Each end of a press roller's fixed axle must be raised or lowered by at least 0.5 mm from its middle setting, so that the roller can be levelled by hand and then locked. The axle's end is 6 mm across and 10 mm long; it is held in a 10.02 mm bore through a wall, 9 mm thick at one end and 12 mm at the other, where an M4 set screw comes in from the side, 4.5 mm behind the wall's inner face. Between that face and the turning roller there are at least 5 mm. One end may have to carry 160 N across the axle in a fault, the air is that of a dry lab, and 300 pieces are needed a year, two for each machine.

An off-centre bush gives fine height adjustment in one piece. Its bore is 0.6 mm off the shank's axis and starts out level with it, so a turn either way moves the axle up or down by up to 0.6 mm. Near the middle, one degree changes the height by only 0.01 mm, fine enough to set with a spanner.

Hexagon bar in stainless steel 303 supplies the spanner faces: 12 mm across flats, 3 mm thick, leaving at least 2 mm to the roller. The shank is turned to 9.98 mm and is 8.5 mm long, so it stays inside the thinner wall and lies under the set screw.

The 6.05 mm bore is drilled and reamed in a jig. At its thinnest the shank's wall is 1.4 mm. The load of 160 N on 6 x 9.1 mm of bore is 2.9 MPa.

CAD program (CadQuery, mm):

```python
"""Eccentric."""

import math
import cadquery as cq

THROW, ECCENTRIC_D, ECCENTRIC_L, ECCENTRIC_AF, ECCENTRIC_HEAD = 0.6, 10, 8.5, 12, 3

SHANK_R = ECCENTRIC_D / 2 - 0.01

eccentric = (
    cq.Workplane("XY")
    .circle(SHANK_R)
    .extrude(-ECCENTRIC_L)
    .faces("<Z")
    .edges()
    .chamfer(0.3)
    .faces(">Z")
    .workplane(origin=(0, 0, 0))
    .polygon(6, 2 * ECCENTRIC_AF / math.sqrt(3))
    .extrude(ECCENTRIC_HEAD)
    .faces(">Z")
    .workplane(origin=(THROW, 0, 0))
    .cskHole(6.05, 6.05 + 2 * 0.3, 90)
)

result = eccentric
```
